A small two-pole DC motor has a drawn steel can, 27.7 mm outside with a 0.9 mm wall, that is too thin for the flux of its magnets: about 64 µWb has to return along each side. This part adds the missing iron from outside. Measured back from the can's front face, the front corner's radius ends at 1.8 mm, the magnets lie from 4.5 to 24.5 mm and air vents begin at 25.8 mm; the poles' middles are at 90 and 270 degrees, the room around the motor is 33 mm across, and 500,000 are needed a year for dry indoor use.

Up to the vents, the can offers 0.9 × 25.8 = 23 mm² a side, which would mean 2.8 T, more than steel carries. Another 0.8 × 20.3 = 16 mm² brings it to about 1.6 T. So this is a ring of 0.8 mm mild steel, 20.3 mm long, and 29.3 mm across when fitted.

It is blanked from galvanised strip, which needs no plating afterwards, and curled into an open ring. The curl is tighter than the can: off the can, the seam closes to 7 degrees and the bore to 28.5 × 342 / 353 - 0.8 = 26.8 mm, so the ring springs on and holds itself without glue or welds.

The open seam is 18 degrees wide and centred at 86 degrees, near the middle of a pole. There the flux splits to both sides and the wall carries least. The ring starts 3.9 mm behind the front face and ends at 24.2 mm, short of the vents. Its front edge has one notch, 1.6 by 2.3 mm. This lies at 180 degrees, between the poles, where the wall carries most; it takes 1.8 mm² from that side, which brings the steel beside it to about 1.7 T, still within what it carries.

The model, in FreeCAD:

```python
"""Sleeve. The flux ring, open along its seam; it springs onto the can, and is drawn as fitted.
Its front edge is z = 0, 3.9 mm behind the can's front face; the ring runs back toward -z."""

import FreeCAD as App
import Part
from FreeCAD import Vector

PRESS = 0.04
CAN_D = 27.7
SLEEVE_T = 0.8
SLEEVE_L = 20.3
SLEEVE_NOTCH_W, SLEEVE_NOTCH_H = 1.6, 2.3
SEAM_ARC = 18
SEAM_ANGLE = 86

radius = (CAN_D - PRESS) / 2
profile = Part.Face(Part.makePolygon([
    Vector(radius, 0, -SLEEVE_L),
    Vector(radius + SLEEVE_T, 0, -SLEEVE_L),
    Vector(radius + SLEEVE_T, 0, 0),
    Vector(radius, 0, 0),
    Vector(radius, 0, -SLEEVE_L),
]))
profile.rotate(Vector(0, 0, 0), Vector(0, 0, 1), SEAM_ANGLE + SEAM_ARC / 2)
sleeve = profile.revolve(Vector(0, 0, 0), Vector(0, 0, 1), 360 - SEAM_ARC)

notch = Part.makeBox(CAN_D, SLEEVE_NOTCH_W, SLEEVE_NOTCH_H,
                     Vector(-CAN_D, -SLEEVE_NOTCH_W / 2, -SLEEVE_NOTCH_H))
sleeve = sleeve.cut(notch)

result = sleeve
Part.show(result)
```
